- Three of these hold a soft, ribbed drain hose, 52 mm outside, in a groove across the back of a floor-cleaning robot.
- The user pulls the hose out by hand to drain the tank and presses it back.
- Datum: the flat wall behind the hose. The hose's axis lies 32 mm off the wall. One M6 thread in the wall sits 14 mm to the side of that axis.
- The groove's nearest side wall is 37 mm from the axis.
- One of the three grips the cuff at the hose's end, in a neck 52 mm across and 24 mm long between two 58 mm collars.
- It holds the hose, 0.55 kg in all, over thresholds and in a truck.
- Dirty water, detergent. 600 a year.

A snap clip needs a springy plastic. At 600 a year I sinter it from PA12: no mould to pay for, and no draft on the screw pocket below the ring.

The ring is 52 mm inside with a 3.5 mm wall, so its 29.5 mm radius clears the groove by 7.5. It is 18 mm wide, which leaves 3 mm to each collar in the cuff's neck. The mouth faces away from the wall and is about 43 mm wide. The ribbed hose squeezes through it and stays behind the lips.

A foot joins the ring to the wall. On the hose's centre line only 6 mm lies between hose and wall, too little for a 3 mm web and a 3.3 mm button head. At the thread, 14 mm to the side, there is 10 mm. The head sinks into a 12 mm pocket there, and a driver reaches it straight through the mouth.

The web's 9.3 mm hole takes a 3 mm long steel sleeve. The screw clamps on steel, so the nylon can't creep and let it loosen.

The model, in build123d:

```python
"""Hose clip."""

from build123d import *

UP = (0, 0, 1)
RIGHT = (1, 0, 0)
FORE = (0, 1, 0)
CUT = Mode.SUBTRACT
GROOVE_Y = -310
HOSE_D = 52
HOSE_Y = -342


def at(x, y, z, way=UP, across=None):
    """A place whose z axis points the given way."""
    way = Vector(way).normalized()
    across = Vector(across or (FORE if abs(way.X) > 0.9 else RIGHT))
    return Plane((x, y, z), x_dir=across - way * across.dot(way), z_dir=way).location


def raised(places, by):
    return [p * Pos(0, 0, by) for p in places]


def outline(points):
    """A face through corners (u, v) or (u, v, radius)."""
    area = sum(a[0] * b[1] - a[1] * b[0] for a, b in zip(points, [*points[1:], points[0]]))
    with BuildSketch() as sketch:
        Polygon(*[p[:2] for p in points[:: 1 if area > 0 else -1]], align=None)
        for u, v, radius in (p for p in points if len(p) == 3):
            fillet(sketch.vertices().sort_by_distance((u, v, 0))[0], radius)
    return sketch.face()


def plate(shape, low, high, plane=Plane.XY, mode=Mode.ADD):
    """Extrudes a face or a list of corners between two heights over a plane."""
    plane = Plane(plane) if isinstance(plane, Location) else plane
    extrude(plane.offset(low) * (outline(shape) if isinstance(shape, list) else shape), high - low, dir=plane.z_dir, mode=mode)


def block(x0, x1, y0, y1, z0, z1, r=0, on=Plane.XY, mode=Mode.ADD):
    plate([(*p, r) if r else p for p in ((x0, y0), (x1, y0), (x1, y1), (x0, y1))], z0, z1, on, mode)


def boss(d, low, high, places=(Location(),), mode=Mode.ADD):
    with Locations(*raised(places, (low + high) / 2)):
        Cylinder(d / 2, high - low, mode=mode)


def bore(d, low, high, places=(Location(),)):
    boss(d, low, high, places, CUT)


CLIP_AXIS = at(0, -14, GROOVE_Y - HOSE_Y, RIGHT)

with BuildPart() as clip:
    boss(HOSE_D + 7, -9, 9, [CLIP_AXIS])
    block(-9, 9, -26, 9, 0, 12)
    bore(HOSE_D, -9, 9, [CLIP_AXIS])
    plate([(-20, 10), (20, 10), (30, 40), (-30, 40)], -9, 9, CLIP_AXIS, CUT)
    bore(12, 3, 22)
    bore(9.3, 0, 3)  # for the sleeve that the screw clamps

result = clip.part
```
